Datum: seam plane at the case's middle, z up.
- Covers a servo's greased gears, carries the output's upper bearing and mounts the servo.
- Below: a 23.6 x 11.5 mm case whose 0.7 mm lips fit a 22.0 x 9.9 mm inside.
- Axis x = 0.05: wheels 9.9 mm across to z = 3.6, a 3.8 mm pinion to 6.9, a fixed 1.2 mm pin to 8.5.
- Axis x = 6.05: a 9.9 mm wheel to z = 1.85, a 9.7 mm gear to 6.75, then a 6 mm shoulder. A bronze bush, 5.86 mm across, spans z = 8.15 to 9.5; its 6.3 mm flange ends at 8.45. It carries 88 N sideways.
- A 1 mm radial peg on that gear, z = 6.8 to 7.8, tip radius 4.5, must stop 92 degrees either side of +x, at 75 N.
- Four 1.2 mm thread-forming screws, 21.0 x 8.8 mm grid, reach z = 3.4.
- Airframe: face at z = 0, 24 mm opening, two 2 mm screws 28.5 mm apart.
- An arm sweeps above z = 9.9.
- 100,000 yearly.

One moulding in PA6-GF30 does all these jobs, and one core forms the chamber, bearing seat and pin seat together, which keeps the two axes in place.

The roof over the wheels lies at 5.2 mm. Only the output gear and the tall pinion need more, so an 11.3 mm tower and a 6.2 mm hump rise to 8.8 mm. A collar and a small boss go on to 9.6 mm: the collar surrounds the bush, and the boss leaves 0.9 mm over the pin's blind bore. Both stay 0.3 mm under the arm.

The bush presses into a 5.8 mm seat with its flange against a step. The pin's bore is 1.22 mm, so the case slips over it.

Two lugs, 1.8 mm wide, hang from the tower's ceiling. They start at radius 3.25, clear of the shoulder, and meet the last 1.25 mm of the peg.

The screws cut into 1.0 mm pilots in 2.4 mm columns. Tabs 1.4 mm thick have 2.2 mm holes, slotted to their ends.

The part in CadQuery (millimetres):

```python
"""Top case."""

from math import radians, tan
import cadquery as cq

CASE_L, CASE_W, CORNER = 23.6, 11.5, 0.5
WALL = 0.8
DRAFT, EDGE_R, ROOT_R, LEAD_IN = 0.6, 0.3, 0.25, 0.3
TOP_H = 5.2
ROOM_L, ROOM_W = CASE_L - 2 * WALL, CASE_W - 2 * WALL
FIT, END_PLAY, LOOSE = 0.05, 0.05, 0.2  # margin for picking edges and cutting through; play over the pinion; room round the bush's flange, past the pin's end and between lugs and gear
OUTPUT_X = CASE_L / 2 - CASE_W / 2
THIRD_WHEEL_Z = 2.25
LAST_MODULE, LAST_PINION, LAST_WHEEL = 0.4, 7, 23
LAST_WHEEL_Z, LAST_FACE = 3.95, 2.8
PIN_X = OUTPUT_X - LAST_MODULE * (LAST_PINION + LAST_WHEEL) / 2
TRAVEL = 92
TAB_L, TAB_T, TAB_CORNER = 32.0, 1.4, 1.0
MOUNT_PITCH, MOUNT_D, MOUNT_SLOT = 28.5, 2.2, 1.2  # micro servo bay: two 2 mm screws, 28.5 mm apart
TOWER_D, HUMP_D, TOWER_H = 11.3, 6.2, 8.8
PIN_BOSS_D, COLLAR_H = 3.0, 9.6
COLLAR_D = 7.6
GEAR_ROOM_D, TOWER_ROOM_D = 10.2, 9.9
SCREW_DX, SCREW_DY = 21.0, 8.8
PILOT_D, PILOT_DEPTH, PILOT_BOSS_D = 1.0, 4.3, 2.4
PIN_D, PIN_L, PIN_DEPTH = 1.2, 10.0, 1.5
RUN = 0.02
PIN_BORE = PIN_D + RUN
BUSH_D = 5.8
BUSH_Z = 8.15
BUSH_FLANGE_D, BUSH_FLANGE_T = 6.3, 0.3
PEG_D = 1.0
STOP_T, STOP_R = 1.8, 3.25
THIRD_PINION_L = 4.65


def under(z):
    """The plane at z, facing down."""
    return cq.Plane(origin=(0, 0, z), xDir=(1, 0, 0), normal=(0, 0, -1))


def case_outline(length=CASE_L, corner=CORNER):
    return cq.Sketch().rect(length, CASE_W).vertices().chamfer(corner).reset()


def room(depth, column_d, rounds):
    """The inside of a case tier: screw columns in the corners, and walls and columns eased for what is round."""
    column = cq.Solid.makeCone(column_d / 2, column_d / 2 + depth * tan(radians(DRAFT)), depth)
    columns = cq.Workplane().rarray(SCREW_DX, SCREW_DY, 2, 2).eachpoint(lambda loc: column.moved(loc))
    inside = cq.Workplane().rect(ROOM_L, ROOM_W).extrude(depth, taper=DRAFT).cut(columns)
    for x, d in rounds:
        inside = inside.union(post(d, depth).translate((x, 0, 0)))
    return inside


def post(d, height, edge_r=0):
    """A round boss with draft, standing on z = 0."""
    boss = cq.Workplane(obj=cq.Solid.makeCone(d / 2, d / 2 - height * tan(radians(DRAFT)), height))
    if edge_r:
        boss = boss.faces(">Z").edges().fillet(edge_r)
    return boss


def blend(d, r):
    """The fillet round the foot of a boss that stands on z = 0."""
    mid = r * (1 - 0.5 ** 0.5)
    return (
        cq.Workplane("XZ")
        .lineTo(d / 2 + r, 0)
        .threePointArc((d / 2 + mid, mid), (d / 2, r))
        .lineTo(0, r)
        .close()
        .revolve(360, (0, 0), (0, 1))
    )


def bore(d, depth, lead_in=LEAD_IN):
    """A flat-bottomed hole from z = 0 up, with a lead-in."""
    return (
        cq.Workplane("XZ")
        .polyline([(0, 0), ((d + lead_in) / 2, 0), (d / 2, lead_in), (d / 2, depth), (0, depth)])
        .close()
        .revolve(360, (0, 0), (0, 1))
    )


ceiling, tower_ceiling = TOP_H - WALL, TOWER_H - WALL
pinion_top, flange_top = THIRD_WHEEL_Z + THIRD_PINION_L + END_PLAY, BUSH_Z + BUSH_FLANGE_T

case = (
    cq.Workplane()
    .placeSketch(case_outline())
    .extrude(TOP_H, taper=DRAFT)
    .faces(">Z")
    .edges()
    .fillet(EDGE_R)
)
tabs = cq.Workplane().placeSketch(case_outline(TAB_L, TAB_CORNER)).extrude(TAB_T, taper=DRAFT)
case = (
    case.union(tabs)
    .edges("|Y")
    .filter(lambda e: abs(e.Center().z - TAB_T) < FIT and abs(e.Center().x) < CASE_L / 2)
    .fillet(ROOT_R)
)

# Tower over the output gear and hump over the third pinion, with the collar and the pin's boss on them
for x, d, height in (
    (OUTPUT_X, TOWER_D, TOWER_H),
    (PIN_X, HUMP_D, TOWER_H),
    (OUTPUT_X, COLLAR_D, COLLAR_H),
    (PIN_X, PIN_BOSS_D, COLLAR_H),
):
    case = case.union(post(d, height - ceiling, EDGE_R).translate((x, 0, ceiling)))
for d, z in ((HUMP_D, TOP_H), (PIN_BOSS_D, TOWER_H)):
    foot = blend(d - 2 * (z - ceiling) * tan(radians(DRAFT)), ROOT_R)
    case = case.union(foot.translate((PIN_X, 0, z)))

# Gear chamber
case = case.cut(room(ceiling, PILOT_BOSS_D, [(OUTPUT_X, GEAR_ROOM_D), (PIN_X, GEAR_ROOM_D)]))
for x, d in ((OUTPUT_X, TOWER_ROOM_D), (PIN_X, HUMP_D - 2 * WALL)):
    case = case.cut(post(d, tower_ceiling - ceiling, ROOT_R).translate((x, 0, ceiling)))

# Boss for the pin
pin_boss = post(PIN_BOSS_D, tower_ceiling - pinion_top).mirror("XY")
case = case.union(pin_boss.translate((PIN_X, 0, tower_ceiling)))

# Two lugs stop the peg
lug_places = [
    cq.Location((0, 0, 0), (0, 0, 1), side * TRAVEL)
    * cq.Location((TOWER_D / 4, side * (PEG_D + STOP_T) / 2, 0))
    for side in (-1, 1)
]
lug_plan = (
    cq.Sketch()
    .push(lug_places)
    .rect(TOWER_D / 2, STOP_T)
    .reset()
    .circle(TOWER_ROOM_D / 2 + EDGE_R, mode="i")
    .circle(STOP_R, mode="s")
)
lugs = (
    cq.Workplane(under(tower_ceiling))
    .placeSketch(lug_plan)
    .extrude(tower_ceiling - LAST_WHEEL_Z - LAST_FACE - LOOSE, taper=DRAFT)
)
case = case.union(lugs.translate((OUTPUT_X, 0, 0)))

# Seats of the bush and the pin, and pilots of the case screws
flange_seat = cq.Workplane().circle((BUSH_FLANGE_D + LOOSE) / 2).extrude(flange_top - tower_ceiling)
case = case.cut(flange_seat.translate((OUTPUT_X, 0, tower_ceiling)))
case = case.cut(bore(BUSH_D, COLLAR_H - flange_top, LEAD_IN / 2).translate((OUTPUT_X, 0, flange_top)))
case = case.cut(bore(PIN_BORE, PIN_L - PIN_DEPTH + LOOSE - pinion_top).translate((PIN_X, 0, pinion_top)))
pilot = bore(PILOT_D, PILOT_DEPTH).val()
case = case.cut(cq.Workplane().rarray(SCREW_DX, SCREW_DY, 2, 2).eachpoint(lambda loc: pilot.moved(loc)))

# Keyhole slots of the mounting tabs
keyholes = (
    cq.Sketch()
    .push([(-MOUNT_PITCH / 2, 0), (MOUNT_PITCH / 2, 0)])
    .circle(MOUNT_D / 2)
    .reset()
    .push([(-TAB_L / 2, 0), (TAB_L / 2, 0)])
    .rect(TAB_L - MOUNT_PITCH, MOUNT_SLOT)
    .reset()
    .clean()
)
case = case.cut(cq.Workplane(under(TAB_T)).placeSketch(keyholes).extrude(TAB_T + FIT, taper=DRAFT))

result = case
```
